The control panel of a laboratory chiller has a sunken floor with a display and five keys. It needs a facing that covers the floor, hides the display's border and closes the gap round it.

Datum: the floor's centre line, 34 mm below its straight top edge; y is up.

- Floor: 121 mm wide. Its bottom edge is an arc, from −38 at the corners to −47.5 in the middle. Corner radius 1.5 mm; radius to the walls 0.7 mm.
- Display: 69 × 48 mm, flush with the floor, in an opening 0.4 mm larger all round. Its visible area is 63 × 42 mm, centred at y = 2.5.
- Keys: 11 mm across, at y = −31.5, 14 mm apart about the centre. They stand 1 mm proud and go in 0.6 mm.
- Hide two open 3 mm holes at (±57, 0).

Wet fingers touch it. Yearly need: 1,500.

A flat facing with six openings is quickest cut from self-adhesive film on a steel-rule die. Polyester (PET) film doesn't swell under wet fingers.

The film is 0.3 mm thick. The keys stand 0.7 mm above it at rest and still 0.1 mm when pressed in by 0.6 mm, so a finger always meets the key before the film.

The outline follows the floor 0.7 mm inside its edge, which makes it 119.6 mm wide. A full-size film would ride up on the 0.7 mm radius at the foot of the walls and lift.

The window is the display's visible area, 63 × 42 mm. The film thus laps 3 mm over the border on every side and bridges the 0.4 mm gap. The key holes are 11.4 mm, which leaves 0.2 mm round each key and 2.6 mm of film between neighbours. At the two holes to be hidden, the film runs 1.3 mm past their outer edge.

CAD program (build123d, mm):

```python
"""Overlay."""

from build123d import *

ROOT_R = 0.7
BEZEL_IN = (61, 38.5, 48, 2)
WELL_TAPER = 0.5
DISPLAY_TOP = 34.5
LCD_W = 63
LCD_H = 42
LCD_UP = 2.5
KEY_D = 11
KEY_PITCH = 14
KEY_DOWN = 31.5
OVERLAY_T = 0.3
KEYS = [(k * KEY_PITCH, -KEY_DOWN) for k in range(-2, 3)]


def barrel(x, corner, middle, radius, grow=0.0, top=None):
    """An outline of the given size, moved outward by grow: straight sides between two arcs, or under a straight top."""
    x, corner, middle = x + grow, corner + grow, middle + grow
    with BuildSketch() as shape:
        with BuildLine():
            high = top + grow if top else corner
            ThreePointArc((-x, -corner), (0, -middle), (x, -corner))
            Line((x, -corner), (x, high))
            Line((x, high), (-x, high)) if top else ThreePointArc((x, high), (0, middle), (-x, high))
            Line((-x, high), (-x, -corner))
        make_face()
        fillet(shape.vertices(), radius + grow)
    return shape.sketch


with BuildPart() as overlay:
    with BuildSketch():
        add(barrel(*BEZEL_IN, -WELL_TAPER - ROOT_R, DISPLAY_TOP))
        with Locations((0, LCD_UP)):
            RectangleRounded(LCD_W, LCD_H, 2, mode=Mode.SUBTRACT)
        with Locations(*KEYS):
            Circle(KEY_D / 2 + 0.2, mode=Mode.SUBTRACT)
    extrude(amount=OVERLAY_T)

result = overlay.part
```
